Stator leads leave a motor's winding space through a port in a 9 mm aluminium wall, and the port must then be closed against brake dust. The leads already carry their plug, so this part has to go on round them. The port is 24 mm radially by 30 mm across, corners 5 mm, centred 62.5 mm from the shaft's axis at 48 degrees; its rear 3 mm is 34 mm across. Three leads of 3.6 mm pass at a radius of 69.5 mm, at 40, 45 and 50 degrees, and two of 1 mm together at 55.5 degrees. A brake of 65 mm radius is screwed flat on the wall's rear. Leads shake and reach 115 C. Annual quantity: 3,000.

Rubber that can be opened, slipped over a wire and closed again solves the plug problem. Silicone stands the heat, and the piece is pressed in a two-part die.

It fills the port for the full 9 mm. The rear 3 mm is 34.6 mm across and lies in the port's step, so it cannot fall through toward the winding. The brake covers everything within 65 mm of the axis and holds it down on that step, so it needs no fastening of its own.

Each thick lead has a hole of 3.4 mm and each thin one a hole of 0.8 mm, all 0.2 mm smaller than the lead, so the rubber grips it. Holes of 3.8 mm would leave 0.1 mm of air all round each thick lead, and one hole of 2.6 mm for both thin ones would stay 3.7 mm2 open beside them. The holes are slit to the outer side after moulding, through 3.6 to 4.3 mm of rubber. Those of the thin leads lie at radii of 68.25 and 70.75 mm, so that one slit, carried on through the 1.7 mm between them, opens both.

The port's wall keeps the slits shut. For that the outline is 0.6 mm larger than the port in both directions, 24.6 x 30.6 mm and 34.6 mm across the step. At the port's own size, nothing would press the slits together.

The inner half has no leads, so it is hollowed from the front, 11 x 24 mm and 6 mm deep. That leaves walls of about 3 mm, which cure evenly.

The part in CadQuery (millimetres):

```python
"""Lead bung. It holds the stator's leads in the shield's port and keeps brake dust out; the brake holds it on its step."""

from math import cos, radians, sin
import cadquery as cq

FLANGE_L = 35
HOUSING_L = 158
Z_HOUSING = FLANGE_L
Z_SHIELD = Z_HOUSING + HOUSING_L
DRAFT = 1
LEAD_R, LEAD_ANGLES, SENSOR_LEAD_ANGLE = 69.5, (45, 50, 40), 55.5
PHASE_D = 3.6
SENSE_D = 1
Z_SHIELD_PLATE, Z_BRAKE = 185, 194
PORT_ANGLE, PORT_AT, PORT_W, PORT_L, PORT_R = 48, 62.5, 24, 30, 5  # the power plug passes this port on its leads
PORT_STEP, PORT_STEP_DEPTH = 2, 3
BUNG_PRESS = 0.6  # the bung is this much larger than the port, whose wall presses the slits shut
LEAD_GRIP, SENSE_OFFSET = 0.2, 1.25  # each hole is smaller than its lead; the sensor leads lie either side of LEAD_R


def polar(r, angle):
    return r * cos(radians(angle)), r * sin(radians(angle))


PLATE_FRONT = Z_SHIELD_PLATE - Z_SHIELD
PLATE_REAR = Z_BRAKE - Z_SHIELD


def bung_outline(step=0):
    """The port's outline, enlarged for the press; its step is longer at both ends."""
    return cq.Sketch().rect(PORT_W + BUNG_PRESS, PORT_L + BUNG_PRESS + 2 * step).vertices().fillet(PORT_R)


BUNG_L = PLATE_REAR - PLATE_FRONT


def bung_holes():
    """One hole for each phase lead, and one for each sensor lead."""
    return (
        cq.Workplane("XY")
        .pushPoints([polar(LEAD_R, angle) for angle in LEAD_ANGLES])
        .circle((PHASE_D - LEAD_GRIP) / 2)
        .extrude(BUNG_L)
        .pushPoints([polar(LEAD_R + side * SENSE_OFFSET, SENSOR_LEAD_ANGLE) for side in (-1, 1)])
        .circle((SENSE_D - LEAD_GRIP) / 2)
        .extrude(BUNG_L)
    )


step = (
    cq.Workplane("XY", origin=(PORT_AT, 0, BUNG_L - PORT_STEP_DEPTH))
    .placeSketch(bung_outline(PORT_STEP))
    .extrude(PORT_STEP_DEPTH)
)
pocket = (
    cq.Workplane("XY", origin=(PORT_AT - 3.5, 0, 0))
    .placeSketch(cq.Sketch().rect(PORT_W - 13, PORT_L - 6).vertices().fillet(2.5))
    .extrude(BUNG_L - PORT_STEP_DEPTH, taper=DRAFT)
)

# Each hole is slit to the outer side after moulding; one slit opens both sensor leads' holes
bung = (
    cq.Workplane("XY", origin=(PORT_AT, 0, 0))
    .placeSketch(bung_outline())
    .extrude(BUNG_L)
    .union(step)
    .cut(pocket)
    .rotate((0, 0, 0), (0, 0, 1), PORT_ANGLE)
    .cut(bung_holes())
)

result = bung
```
